Nozzle-side backing plate of a disc mould, bolted to the press's fixed platen. Datum: centre of the parting-side face; u across, v up, z towards the platen.
- Platen: M12 bolts at (±140, ±70). Insulating sheet: M4 at (±140, ±86).
- Outer ring on z 0: M8 at (±94.5, ±38); 8 mm dowels at (−55, 80), (55, −80).
- Mirror stack on z 0: M6 × 40 screws at 45° on radius 67; water holes at (±8, −28).
- Gate insert: 34 mm to z 6, where its shoulder seats; 43.8 to 16.3; 63.8 to 30. It needs 5 bar air.
- Locating flange on the insert: 90 × 6, M5 at (±33, ±19).
- Pillars: 25.03 shanks, 20 long, at (100, 70), (−103, −70).
- 10 mm pipes along v 0, z 23. At each end a clamp bar, 16 × 30 × 7, lies over them on z 28, centred at (±140, 5.5): M4 at (±140, 14.5).
- Transport strap on the end at u −148: M6 at v 86, z 8.
- Water: Rc 3/8 at both ends, 8 bar, 120 °C.
- Clamp 300 kN; 40 a year.

The insert's collar ends at z 30 and the locating flange adds 6, so the plate is 36 mm thick. Bolts at ±140 lead to a length of 296. That leaves only 1.5 mm outside each 13 mm hole, a thin edge. The bolt heads sit in pockets 11 deep on the parting side.

The steel is stainless 420, because hot water runs in it. It comes pre-hardened, so the plate is milled, bored and ground with no heat treatment to distort it.

A 6 mm waterway is gun-drilled from each end at v −28, z 9, though the ports sit at z 12. On the ports' axis only 1 mm would remain under the insert's collar; now 4 do, and about as much beside the 44 mm bore. The two drillings stop short of each other, so water must rise through the mirror and return.

Air comes along a gallery at v 28 and reaches the insert by a groove 2 mm deep in the parting-side face. The pipes lie in a 10.5 mm channel, open towards the platen.

The part in FreeCAD (millimetres):

```python
"""Fixed die plate."""

import math
import FreeCAD as App
import Part
from FreeCAD import Vector

FRONT, REAR, TOP, FAR, NEAR = (0, 0, 1), (0, 0, -1), (0, 1, 0), (1, 0, 0), (-1, 0, 0)
THREADS = {"M4": (4, 0.7, 3.3), "M5": (5, 0.8, 4.2), "M6": (6, 1, 5), "M8": (8, 1.25, 6.8), "M8x1": (8, 1, 7),
           "M12": (12, 1.75, 10.2), "R1/4": (13.16, 1.337, 11.8), "R3/8": (16.66, 1.337, 15)}


class Holes:
    def __init__(self, name, side, places, d, depth, thread=None, tapped=0, cbore=None, csink=0, flat=False):
        self.name, self.side, self.places = name, side, places
        self.d, self.depth = d, depth
        self.thread, self.tapped = thread, tapped
        self.cbore, self.csink, self.flat = cbore, csink, flat


class Slots:
    def __init__(self, name, side, runs, width, depth, radius):
        self.name, self.side, self.runs = name, side, runs
        self.width, self.depth, self.radius = width, depth, radius


def polar(radius, angle):
    return radius * math.cos(math.radians(angle)), radius * math.sin(math.radians(angle))


def corners(u, v):
    return [(u, v), (-u, v), (-u, -v), (u, -v)]


def level(points, z):
    return [(u, v, z) for u, v in points]


def tapped(name, side, places, thread, length, **more):
    _, pitch, core = THREADS[thread]
    return Holes(name, side, places, core, round(length + 2.5 * pitch), thread, length, **more)


def eye(name, side, places, thread, length):
    """A thread for an eyebolt, countersunk at its mouth."""
    return tapped(name, side, places, thread, length, csink=THREADS[thread][0] + 1.5)


def port(name, side, places, thread):
    return tapped(name, side, places, thread, 11, flat=True)


def pry_slots(side, z, depth, along):
    runs = [level([(u, s * (HALF + 5)), (u, s * (HALF - 14))], z) for s in (1, -1) for u in along]
    return Slots("pry slots", side, runs, 20, depth, 5)


END = 148
HALF = 95
CORNER = 1
PLATE_EDGE = 0.6
DIE_T = 81
INTER_T = 29
RING_T = 27
FIXED_T = 36
INTER_W = DIE_T
RING_W = INTER_W + INTER_T
PARTING_W = RING_W + RING_T
FIXED_W = PARTING_W + RING_T
PLATEN_W = FIXED_W + FIXED_T
INSERT_D = 34
EDGE = 0.4
COVER_D = 90
RISER_U = 8
WATER_V = -28
FIXED_WATER_W = 176
SPRUE_WATER_W = 187
FIXED_WATERWAY_W = FIXED_WATER_W - 3  # it passes under the gate insert's collar
BLOW_PORT = (-35, HALF, 175)
BLOW_PLUG = (-END, 28, 171)
WATER_AT = [(-RISER_U, WATER_V), (RISER_U, WATER_V)]
BLOW_AT = (-22, BLOW_PLUG[1])
GUIDE_U, GUIDE_V, GUIDE_OFFSET = 100, 70, 3  # one pillar is offset, so the halves shut only one way round
GUIDES = [(GUIDE_U, GUIDE_V), (-GUIDE_U - GUIDE_OFFSET, -GUIDE_V)]
BOLT_U, BOLT_V, BOLT_HOLE = 140, 70, 13  # M12 on the platen's grid of 70
PLATEN_BOLTS, SHEET_SCREWS, RING_SCREWS = corners(BOLT_U, BOLT_V), corners(BOLT_U, 86), corners(94.5, 38)
RING_DOWELS = corners(55, 80)[1::2]
LOCATING_SCREWS = corners(33, 19)
MIRROR_SCREWS = [polar(67, a) for a in range(45, 360, 90)]
RING_CBORE = (14, 9)
DOWEL_HOLE = (8, 10.8)
FIXED_CBORE = (11, 14)
STRAP_V = 86
STRAP_W = (31, 172)
CLAMP, CLAMP_V, CLAMP_SCREW_V, PIPE_D = (16, 30, 7), 5.5, 14.5, 10  # the bar shuts the pipe into its channel
CLAMP_U, CLAMP_W = END - CLAMP[0] / 2, SPRUE_WATER_W + PIPE_D / 2
LOCATING_W = PLATEN_W - 6
PILLAR_SEAT = 20


def local(w, *points):
    """Points of the mould's frame, as seen from a piece that starts at w."""
    return [(u, v, z - w) for u, v, z in points]


def above(feed, w):
    """The floor of a port in the top face, where its drilling starts."""
    return feed[0], HALF - 13, w


PILLAR_D, BARREL_D, COLLAR_D = 25, 44, 64
FIXED_BORE = [(INSERT_D + 0.2, 6), (BARREL_D, 16), (COLLAR_D, LOCATING_W - FIXED_W), (COVER_D, FIXED_T)]
FIXED_SLOTS = [
    pry_slots(FRONT, FIXED_T, 2, (-107, -56, 56, 107)),
    Slots("pipe channel", FRONT, [level([(-END - 8, 0), (END + 8, 0)], FIXED_T)], PIPE_D + 0.5, PLATEN_W - CLAMP_W + PIPE_D, 5),
    Slots("pipe clamp seats", FRONT, [level([(s * (END + 6), CLAMP_V), (s * (END - 21), CLAMP_V)], FIXED_T)
                                      for s in (1, -1)], CLAMP[1] + 1, PLATEN_W - CLAMP_W, 5),
    Slots("bolt head pockets", REAR, [level([(u * 128, v), (u * (END + 8), v)], 0) for u, v in corners(1, BOLT_V)], 22, 11, 7),
    Slots("release air groove", REAR, [level([(-23.5, 30), (-7.5, 9.5)], 0)], 4, 2, 1.9)]
FIXED_HOLES = [
    Holes("mirror screws", FRONT, level(MIRROR_SCREWS, FIXED_T), 6.6, FIXED_T, cbore=FIXED_CBORE),
    Holes("platen bolts", FRONT, level(PLATEN_BOLTS, FIXED_T), BOLT_HOLE, FIXED_T - 10),
    Holes("pillar screws", FRONT, level(GUIDES, FIXED_T), 8.5, FIXED_T - PILLAR_SEAT, cbore=RING_CBORE),
    tapped("locating ring screws", FRONT, level(LOCATING_SCREWS, LOCATING_W - FIXED_W), "M5", 8),
    tapped("sheet screws", FRONT, level(SHEET_SCREWS, FIXED_T), "M4", 9),
    tapped("pipe clamp screws", FRONT, [(s * CLAMP_U, CLAMP_SCREW_V, CLAMP_W - FIXED_W) for s in (1, -1)], "M4", 8),
    Holes("ring dowels", REAR, level(RING_DOWELS, 0), *DOWEL_HOLE),
    tapped("ring screws", REAR, level(RING_SCREWS, 0), "M8", 14),
    Holes("water risers", REAR, level(WATER_AT, 0), 5.5, FIXED_WATERWAY_W - FIXED_W + 2),
    Holes("release air riser", REAR, level([BLOW_AT], 0), 3.5, BLOW_PLUG[2] - FIXED_W),
    port("release air port", TOP, local(FIXED_W, BLOW_PORT), "R1/4"),
    port("release air plug", NEAR, local(FIXED_W, BLOW_PLUG), "M8x1"),
    Holes("release air gallery", NEAR, local(FIXED_W, BLOW_PLUG), 5, END - 19),
    Holes("release air feed", TOP, local(FIXED_W, above(BLOW_PORT, BLOW_PLUG[2])), 3, 54),
    eye("lifting thread", TOP, [(0, HALF, FIXED_T / 2)], "M12", 22),
    tapped("thermocouple well", TOP, [(25, HALF, 22)], "M12", 16),
    tapped("strap screw", NEAR, local(FIXED_W, (-END, STRAP_V, STRAP_W[1])), "M6", 13),
    *[hole for side in (NEAR, FAR) for hole in (
        port("water port", side, local(FIXED_W, (side[0] * END, WATER_V, FIXED_WATER_W)), "R3/8"),
        Holes("waterway", side, local(FIXED_W, (side[0] * END, WATER_V, FIXED_WATERWAY_W)), 6, END - RISER_U + 1),
        eye("handling threads", side, [(side[0] * END, v, FIXED_T / 2) for v in (45, -45)], "M12", 16))]]


def stepped_bore(steps):
    """The turned bore, widening upwards, with its square edges chamfered."""
    points, z = [Vector(0, 0, 0)], 0
    for d, end in steps:
        points += [Vector(d / 2, 0, z), Vector(d / 2, 0, end - EDGE), Vector(d / 2 + EDGE, 0, end)]
        z = end
    points += [Vector(0, 0, z), points[0]]
    bore = Part.Face(Part.makePolygon(points)).revolve(Vector(0, 0, 0), Vector(0, 0, 1), 360)
    mouth = steps[0][0] / 2 + EDGE
    chamfer = Part.makeCone(mouth, 0, mouth)
    chamfer.rotate(Vector(0, 0, 0), Vector(0, 0, 1), 128)  # its seam lies in the release air groove
    return [bore, chamfer]


def drill(body, rows):
    """Cuts holes into the body."""
    for hole in rows:
        into = Vector(*hole.side) * -1
        for place in hole.places:
            point = Vector(*place)
            tools = [Part.makeCylinder(hole.d / 2, hole.depth, point, into)]
            if not hole.flat:
                tip = Part.makeCone(hole.d / 2, 0, hole.d / 2 * math.tan(math.radians(20)),
                                    point + into * hole.depth, into)
                if point.x < 0:
                    tip.rotate(point, into, 180)  # keeps the seam where the waterways and risers meet
                tools.append(tip)
            if hole.thread:
                tools.append(Part.makeCylinder(THREADS[hole.thread][0] / 2, hole.tapped, point, into))
            if hole.cbore:
                tools.append(Part.makeCylinder(hole.cbore[0] / 2, hole.cbore[1], point, into))
            if hole.csink:
                tools.append(Part.makeCone(hole.csink / 2, 0, hole.csink / 2, point, into))
            for tool in tools:
                body = body.cut(tool)
    return body


def slot(body, rows):
    """Cuts slots and pockets into the body."""
    for row in rows:
        side = Vector(*row.side)
        for start, end in row.runs:
            start, end = Vector(*start), Vector(*end)
            run = end - start
            pocket = Part.makeBox(run.Length, row.width, row.depth,
                                  Vector(-run.Length / 2, -row.width / 2, -row.depth))
            upright = [e for e in pocket.Edges if abs(e.CenterOfMass.z + row.depth / 2) < 1e-6]
            pocket = pocket.makeFillet(row.radius, upright)
            pocket.Placement = App.Placement((start + end) * 0.5, App.Rotation(run, side.cross(run), side, "ZXY"))
            body = body.cut(pocket)
    return body


def plate_outline(end):
    points = [Vector(*p) for p in (
        (end, HALF - CORNER, 0), (end - CORNER, HALF, 0), (-end + CORNER, HALF, 0), (-end, HALF - CORNER, 0),
        (-end, -HALF + CORNER, 0), (-end + CORNER, -HALF, 0), (end - CORNER, -HALF, 0), (end, -HALF + CORNER, 0))]
    return Part.Face(Part.makePolygon(points + points[:1]))


def plate(end, thickness, bore, slots, holes):
    body = plate_outline(end).extrude(Vector(0, 0, thickness))
    rims = [e for e in body.Edges if abs(e.CenterOfMass.z - thickness / 2) > 1]
    body = body.makeChamfer(PLATE_EDGE, rims)
    for tool in stepped_bore(bore):
        body = body.cut(tool)
    body = slot(body, slots)
    return drill(body, holes)


part = plate(END, FIXED_T, FIXED_BORE, FIXED_SLOTS, FIXED_HOLES)
part = drill(part, [Holes("pillar seats", REAR, level(GUIDES, 0), PILLAR_D, PILLAR_SEAT + 1,
                          csink=PILLAR_D + 2 * EDGE, flat=True)])

result = part.removeSplitter()
Part.show(result)
```
